Datum: middle of the valve's wafer slot; x along it, y rearward, z up.
- Closes the gate pocket from below and carries the drive; 400 a year.
- Body: seat at z = −74 in a recess 437 × 53 mm, corner radius 20.5. The pocket is 420 × 24 mm. M5 threads at x = ±135 and ±192, y = ±21; 5 mm dowels at (±150, 21), standing out 11 mm. A notch 251 mm wide has its ceiling at z = −90.5.
- Open gate: 418 × 22 mm down to z = −79; its hub, 26 mm wide, to z = −113. A 22 mm stem follows.
- Bellows flange: 48 mm square, face at z = −117, M4 at (±19, ±19).
- Drive, 203 × 59 mm, top face at z = −128: the insulating plates on it, 198 × 54 mm overall, end at z = −122; M6 at (±92, ±11). Dowels, 5 mm, at (±93, 0) and (−30, −21), reach z = −117.
- Gate pulls down with 2.1 kN. Vacuum inside, 120 °C; the drive stays cool.
- Joint must be helium-testable from outside.

The bonnet is a vacuum wall, so it is milled from wrought 6061-T6; a casting could leak.

A plate of 436 × 52 × 16.5 mm seats in the recess. Its head clears the notch by 0.5 mm, so only the plate bears. The groove, 3.2 wide and 1.9 deep, squeezes a 2.5 mm O-ring by 24%. The drive pulls at x = ±92, so the four screws at x = ±135 take nearly all of the 2.1 kN: 525 N each, and a little more as the plate's ends pry against the seat. An M5 bears several kN. The outer four mainly keep the ends shut.

Two pockets follow the open gate with 1 mm to spare below it: one 6 mm deep for the long beam, one 40 mm deep for the hub. Only 3 mm is left between hub pocket and flange, the thinnest part of the vacuum wall.

Below, a thin skirt surrounds the insulating plates. The drive's dowels enter slots, two along x and one along y, so the hot bonnet can grow over a cool drive.

A 3 mm cross hole and a 2.5 mm riser bring helium to the joint just outside the O-ring.

The part in build123d (millimetres):

```python
"""Bonnet."""

from build123d import *

BODY_W, BODY_H, BODY_TOP, EDGE_R = 468, 148, 40.5, 2
BODY_T, DRIVE_T = 60, 59  # face to face, and the actuator's thickness
BODY_LOW = BODY_TOP - BODY_H
NOTCH_H = 17
NOTCH_Z = BODY_LOW + NOTCH_H
GROWTH = 2  # each locating slot is so much longer than wide
RUN_X = 198
POCKET_W = 24
STROKE = 44
GATE_LOW = -35
HUB_LOW = -69
DRIVE_W, HEAD_H = 203, 37
SEAM_Z = NOTCH_Z - HEAD_H
SNIFF_X, SNIFF_Z, SNIFF_D = -71, NOTCH_Z - 4.5, 3  # helium test port
SNIFF_Y, SNIFF_RISER_D = -20, 2.5  # it rises just outside the bonnet's O-ring
BONNET, BONNET_Z, BONNET_PLAY = (436, 52, 20), -74, 0.5
BONNET_SCREWS = [(s * x, y) for s in (-1, 1) for x in (135, 192) for y in (-21, 21)]  # M5
DOWEL = (5, 20)
DOWEL_IN = 9
SLIP = 0.02
BONNET_DOWELS = [(-150, 21), (150, 21)]  # both at the rear, so that the gate can't go in reversed
GROOVE_W = 3.2
GROOVE_DEEP = 1.9
BONNET_RING_R = 15
BEAM_ROOM_Z, HUB_ROOM, HUB_ROOM_Z = GATE_LOW - STROKE - 1, (42, POCKET_W, 6.5), HUB_LOW - STROKE - 1
STEM_HOLE, WELL, WELL_Z = 23.5, (49, 49, 5.5), -117  # the bellows flange lies in the well
INSULATOR_T = 6
AIR_GAP = 0.5
SKIRT = (DRIVE_W - 3, DRIVE_T - 3, 10)
BLOCK_TOP = SEAM_Z - AIR_GAP
JOINT_Z = BLOCK_TOP + INSULATOR_T
DRIVE_DOWELS, DRIVE_SLOTS = [(-93, 0), (93, 0), (-30, -21)], (0, 0, 90)  # three slots keep the stem centred as the bonnet grows
FLANGE_TAP = 11
FLANGE_SCREWS = [(x, y) for x in (-19, 19) for y in (-19, 19)]  # M4
TIE_SCREWS = [(x, y) for x in (-92, 92) for y in (-11, 11)]  # M6
TIE_TAP = 15
CLEAR = {3: 3.4, 4: 4.5, 5: 5.5, 6: 6.6, 8: 9}
UP = (Align.CENTER, Align.CENTER, Align.MIN)


def on_z(z, points):
    return [(x, y, z) for x, y in points]


def holes(points, along, d, depth):
    with Locations(*[Plane(origin=p, z_dir=along) for p in points]):
        Cylinder(d / 2, depth, align=UP, mode=Mode.SUBTRACT)


def slots(plane, points, d, depth, travel=GROWTH, angle=0):
    for p in points:
        with BuildSketch(plane, mode=Mode.PRIVATE) as slot:
            with Locations(p):
                SlotCenterToCenter(travel, d, rotation=angle)
        extrude(slot.sketch, depth, mode=Mode.SUBTRACT)


BACK = (0, 1, 0)
RISE = (0, 0, 1)
SINK = (0, 0, -1)
SNIFF_L = DRIVE_T / 2 + SNIFF_Y + SNIFF_D
DOWEL_ROOM = DOWEL[1] - DOWEL_IN + 1

with BuildPart() as bonnet:
    with BuildSketch(Plane.XY.offset(NOTCH_Z)):
        RectangleRounded(*BONNET)
    extrude(amount=BONNET_Z - NOTCH_Z)
    with BuildSketch(Plane.XY.offset(SEAM_Z)):
        RectangleRounded(DRIVE_W, DRIVE_T, EDGE_R)
    extrude(amount=HEAD_H)
    # The head clears the notch, so that only the plate seats
    with BuildSketch(Plane.XY.offset(NOTCH_Z)):
        Rectangle(BODY_W, BODY_T)
        RectangleRounded(*BONNET, mode=Mode.SUBTRACT)
    extrude(amount=-BONNET_PLAY, mode=Mode.SUBTRACT)
    # Vacuum side: O-ring groove, and room for the open gate's beam and hub
    with BuildSketch(Plane.XY.offset(BONNET_Z)):
        SlotCenterToCenter(2 * RUN_X, 2 * BONNET_RING_R + GROOVE_W)
        SlotCenterToCenter(2 * RUN_X, 2 * BONNET_RING_R - GROOVE_W, mode=Mode.SUBTRACT)
    extrude(amount=-GROOVE_DEEP, mode=Mode.SUBTRACT)
    slots(Plane.XY.offset(BEAM_ROOM_Z), [(0, 0)], POCKET_W, HEAD_H, 2 * RUN_X)
    with BuildSketch(Plane.XY.offset(BONNET_Z)):
        RectangleRounded(*HUB_ROOM)
    extrude(amount=HUB_ROOM_Z - BONNET_Z, mode=Mode.SUBTRACT)
    holes(on_z(BONNET_Z, BONNET_SCREWS), SINK, CLEAR[5], HEAD_H)
    holes(on_z(BONNET_Z, BONNET_DOWELS[:1]), SINK, DOWEL[0] + SLIP, HEAD_H)
    slots(Plane.XY.offset(BONNET_Z), BONNET_DOWELS[1:], DOWEL[0] + SLIP, -DOWEL_ROOM)
    # Drive side
    for outline, z in ((SKIRT, JOINT_Z), (WELL, WELL_Z)):
        with BuildSketch(Plane.XY.offset(SEAM_Z)):
            RectangleRounded(*outline)
        extrude(amount=z - SEAM_Z, mode=Mode.SUBTRACT)
    holes([(0, 0, SEAM_Z)], RISE, STEM_HOLE, HEAD_H)
    holes(on_z(WELL_Z, FLANGE_SCREWS), RISE, 4, FLANGE_TAP)
    holes(on_z(JOINT_Z, TIE_SCREWS), RISE, 6, TIE_TAP)
    for dowel, angle in zip(DRIVE_DOWELS, DRIVE_SLOTS):
        slots(Plane.XY.offset(BLOCK_TOP), [dowel], DOWEL[0] + SLIP, DOWEL_ROOM, angle=angle)
    # Helium test port
    holes([(SNIFF_X, -DRIVE_T / 2, SNIFF_Z)], BACK, SNIFF_D, SNIFF_L)
    holes([(SNIFF_X, SNIFF_Y, SNIFF_Z)], RISE, SNIFF_RISER_D, HEAD_H)

result = bonnet.part
```
